- Closes the back of a small seam tracker's case and carries the optics inside it, so that both come out together.
- Datum: the case's lower corner, x across and z up.
- The case's outline runs through (0, 0), (62, 0), (78, 80), (73, 92) and (0, 92) mm.
- M3 threads in the case, 7 mm deep, at (3.5, 3.5), (59, 3.5), (70.5, 88.5) and (3.5, 88.5).
- M3 threads in the optics, 8 mm deep, at (16, 68) and (56, 68). The module lies flat on the lid and weighs 130 g.
- It moves with a welding torch, near spatter and stray arc light.
- 400 a year.

Everything mates on one plane, so a flat plate does the job. It is cut by laser from 5052-H32 sheet, which needs no tool at 400 a year and takes the same black anodising that keeps stray light down.

The edge follows the case's outline with 2 mm corners, so nothing stands out to catch a cable. All six holes are 3.4 mm, clearance for M3.

Thickness is 2 mm. Held at four corners, that is stiff enough for a 130 g module, and an M3 × 8 screw still has 6 mm of thread in both the case and the optics. The corner holes leave 1.8 mm to the edge, and a 5.7 mm button head stays within the outline.

The part in FreeCAD (millimetres):

```python
"""Tracker lid, drawn flat from the case's lower corner: the brief's z runs along y here, and the thickness along z, with the outer face on z = 0."""

import FreeCAD as App
import Part
from FreeCAD import Vector

TRACKER_LID = 2
TRACKER = [(0, 0), (62, 0), (78, 80), (73, 92), (0, 92)]
TRACKER_LID_SCREWS, OPTICS_SCREWS = [(3.5, 3.5), (59, 3.5), (70.5, 88.5), (3.5, 88.5)], [(16, 68), (56, 68)]
CLEAR = {2.5: 2.9, 3: 3.4, 4: 4.5, 5: 5.5, 6: 6.6, 8: 9, 10: 11}

points = [Vector(x, y, 0) for x, y in TRACKER]
lid = Part.Face(Part.makePolygon(points + points[:1])).extrude(Vector(0, 0, TRACKER_LID))
corners = [e for e in lid.Edges if e.BoundBox.ZLength > TRACKER_LID / 2]
lid = lid.makeFillet(2, corners)

holes = [Part.makeCylinder(CLEAR[3] / 2, TRACKER_LID + 2, Vector(x, y, -1)) for x, y in TRACKER_LID_SCREWS + OPTICS_SCREWS]

result = lid.cut(holes)
Part.show(result)
```
